The winding of a 600 V servo motor must be kept off the stator iron inside each slot. Every motor has 18 slots, so we need 360,000 of these pieces a year.

A slot runs straight through a 58 mm stack. Seen from the motor's axis it starts at radius 27.2, where it is 5.3 mm wide, and ends at 37.2, where it is 8.9 wide with 1.5 mm corners. The corners at the narrow end have a radius of 0.3. The open mouth there is closed by a separate insulating piece, whose legs lie inside this one down to radius 31.2.

Coils are drawn in by hand, and their wires bend over the stack's sharp end edges. The winding is then soaked in resin and may reach 150 °C. Each tenth of a millimetre spent here is copper lost.

Thin, tough and good for 150 °C points to an aramid sheet of class F, 0.2 mm thick. It is cut flat on a steel-rule die and folded warm over a form of the slot.

The section is a U that follows both flanks and the slot's floor, with outer corners of 1.5 to match the iron. It stops at radius 27.5, just past the small corners at the narrow end, so it lies flat on the flanks. The closing piece's legs overlap it there by more than 3 mm, and no straight path leads from wire to iron.

The length is 63 mm: the stack plus a 2.5 mm cuff at each end. The cuffs hold the wires away from the stack's edges where they bend. Resin later bonds the liner in place, so it needs no fastening.

The part in FreeCAD (millimetres):

```python
"""Slot liner."""

import math
import FreeCAD as App
import Part
from FreeCAD import Vector

SHEET_T = 0.5
SHEETS = 116
STACK_L = SHEETS * SHEET_T
SLOTS = 18
TOOTH_W = 4.2
SLOT_IN = 27.2
SLOT_OUT = 37.2
SLOT_R = 1.5
PUNCH_R = 0.3
FILM_T = 0.2
CUFF = 2.5


def slot_half(x, inset=0.0):
    """Half the width of a slot between parallel teeth, at x from the axis, less a lining."""
    lean = math.pi / SLOTS
    return x * math.tan(lean) - (TOOTH_W / 2 + inset) / math.cos(lean)


def slot_outline(inner, inset=0.0):
    """A slot less its lining."""
    outer, r = SLOT_OUT - inset, SLOT_R - inset
    # centre of the corner arc, r from both the flank and the back of the slot
    cx, cy = outer - r, slot_half(outer - r, inset + r)
    sweep = math.pi / 2 + math.pi / SLOTS

    def on_arc(angle, side):
        return Vector(cx + r * math.cos(angle), side * (cy + r * math.sin(angle)), 0)

    half = slot_half(inner, inset)
    p1 = Vector(inner, -half, 0)
    p2, p3, p4 = [on_arc(a, -1) for a in (sweep, sweep / 2, 0)]
    p5, p6, p7 = [on_arc(a, 1) for a in (0, sweep / 2, sweep)]
    p8 = Vector(inner, half, 0)
    edges = [
        Part.LineSegment(p1, p2).toShape(),
        Part.Arc(p2, p3, p4).toShape(),
        Part.LineSegment(p4, p5).toShape(),
        Part.Arc(p5, p6, p7).toShape(),
        Part.LineSegment(p7, p8).toShape(),
        Part.LineSegment(p8, p1).toShape(),
    ]
    return Part.Face(Part.Wire(edges))


length = Vector(0, 0, STACK_L + 2 * CUFF)
liner = slot_outline(SLOT_IN + PUNCH_R).extrude(length)
liner = liner.cut(slot_outline(SLOT_IN, FILM_T).extrude(length))

result = liner
Part.show(result)
```
